Customers put their own computer, up to 120 x 160 x 110 mm and a few kilograms, into the dry middle of a robot body, and this part carries it. It stands on four pillars with M5 threads at (±55, ±70) from the centre. Above it a 220 x 280 mm equipment plate must be held with M4 screws at (±55, ±117), its underside 132 mm above the pillars' tops. Battery packs stand on both sides from y ±99 outward, and with their hold-down rods reach 121 mm above the pillars' tops. Cables reach the computer from the front and rear, and everything is fitted from above.

One bent strip can hold both the computer and the plate. The section is a hat: a floor on the pillars, two upright walls, and a flange turned outward at the top of each. Front and rear stay open for cables and air.

The walls are 184 mm apart inside and 188 outside, which leaves 5 mm to the packs. The flanges start 130 mm up, above the packs, and reach out over them to ±130 mm, so the plate's screws at ±117 have metal under them. The well is 140 mm long and 130 deep, more than the computer needs.

A plain floor would neither hold the computer down nor keep it in: it ends 10 mm beyond a 120 mm computer at front and rear, with no stop, so a jolt or a slope could send the computer out among the cables. The floor's front and rear edges therefore each have a notch in the middle, 27 mm wide and 4 deep. A 25 mm strap, laid under the floor before the tray is screwed down, runs through both notches and over the computer. The notches' edges are filed to a 0.5 mm radius, so that they don't chafe it.

It is 2 mm 5052, laser-cut, with four bends on a 3 mm radius, left bare because it stays dry. The floor has four 5.5 mm holes for the M5 screws. The flanges have four 5.4 mm holes for pressed-in M4 nuts, since 2 mm is too thin for a lasting thread.

The model, in FreeCAD:

```python
"""Tray. A hat section: the well's floor lies on z = 0."""

import math
import FreeCAD as App
import Part
from FreeCAD import Vector

CLINCH_HOLE = {4: 5.4, 5: 6.4, 6: 8.7}
CLEAR = {2.5: 2.9, 3: 3.4, 4: 4.5, 5: 5.5, 6: 6.6, 8: 9}
TRAY_T = 2
TRAY_R = 3
TRAY_WELL = (140, 184, 130)
TRAY_HALF = 130
STRAP_NOTCH = (27, 4)  # width and depth, for a 25 mm strap round floor and computer
NOTCH_R, NOTCH_EDGE_R = 1, 0.5  # in its corners; on the edges that the strap bends over
TRAY_SCREWS = [(a * 55, b * 117) for a in (-1, 1) for b in (-1, 1)]
PILLARS = [(a * 55, b * 70) for a in (-1, 1) for b in (-1, 1)]
TRAY_WALL_Y = TRAY_WELL[1] / 2

top, outer = TRAY_WELL[2] + TRAY_T, TRAY_WALL_Y + TRAY_T
half = [(outer, 0), (outer, top - TRAY_T), (TRAY_HALF, top - TRAY_T), (TRAY_HALF, top), (TRAY_WALL_Y, top), (TRAY_WALL_Y, TRAY_T)]
hat = [Vector(-TRAY_WELL[0] / 2, y, z) for y, z in half + [(-y, z) for y, z in half[::-1]]]
tray = Part.Face(Part.makePolygon(hat + hat[:1])).extrude(Vector(TRAY_WELL[0], 0, 0))
for corners, r in (((half[0], half[4]), TRAY_R + TRAY_T), ((half[1], half[5]), TRAY_R)):
    bends = [e for e in tray.Edges if any(math.dist((abs(e.CenterOfMass.y), e.CenterOfMass.z), p) < 0.01 for p in corners)]
    tray = tray.makeFillet(r, bends)

cuts = []
for spots, d in ((PILLARS, CLEAR[5]), (TRAY_SCREWS, CLINCH_HOLE[4])):
    for x, y in spots:
        cuts.append(Part.makeCylinder(d / 2, top + 2, Vector(x, y, -1)))

# the strap's notches, in the floor's front and rear edges
width, depth = STRAP_NOTCH
for x in (-TRAY_WELL[0] / 2, TRAY_WELL[0] / 2):
    notch = Part.makeBox(2 * depth, width, 4 * TRAY_T, Vector(x - depth, -width / 2, -2 * TRAY_T))
    cuts.append(notch.makeFillet(NOTCH_R, [e for e in notch.Edges if abs(e.CenterOfMass.z) < 0.01]))
tray = tray.cut(cuts)

edges = [e for e in tray.Edges if abs(e.CenterOfMass.y) < width / 2 + 0.1 and abs(e.CenterOfMass.z - TRAY_T / 2) > 0.1]
result = tray.makeFillet(NOTCH_EDGE_R, edges)
Part.show(result)
```
